- Seals the joint between a motor's flat aluminium frame and the cast pedestal of its power socket, against coolant and oil, to IP67.
- Datum: the pedestal's middle.
- Pedestal: foot 40.5 mm square, hollow inside, the opening 34 mm square.
- Four round feet, 6.8 mm across, stand at the corners of a 27 mm square. They rest on the frame and hold the joint open by 1.2 mm. M3 screws run down through them.
- Frame: flat for 29 mm to each side, and for 22 mm to the rear.
- The gasket is laid in place by hand before the pedestal, with nothing else to locate it.
- Quantity: 20,000 a year.

A flat joint and oily coolant point to nitrile sheet, cut on a steel-rule die, which costs next to nothing to make.

The feet set the gap at 1.2 mm, so a 1.5 mm sheet is squeezed by a fifth however hard the screws are pulled.

The opening is 34.2 mm square with corners of radius 3.6. Those corners lie round the four feet with 0.2 mm to spare, so the feet locate the gasket and it needs no screw holes. The rubber under the pedestal's sides is then about 3 mm wide and unbroken.

Outside it is 42 mm square, 0.75 beyond the foot on each side. Shifted by its play, it still fills the whole joint, and a fitter can see that it is there. It stays 1 mm inside the frame's rear end.

The model, in OpenSCAD:

```openscad
// Pedestal gasket. A plain frame, located by the pedestal's feet.

$fn = 96;

GASKET_SHEET = 1.5;
POWER_SHELL = [35, 27, 28.6, 25.4];  // shell 18, thread 1 1/8-18 UNEF
PEDESTAL_POST_R = 3.6;
PEDESTAL_GASKET = 42;

module rounded_square(size, r) {
    offset(r = r)
        square(size - 2 * r, center = true);
}

linear_extrude(height = GASKET_SHEET)
    difference() {
        rounded_square(PEDESTAL_GASKET, 1);
        rounded_square(POWER_SHELL[1] + 2 * PEDESTAL_POST_R, PEDESTAL_POST_R);
    }
```
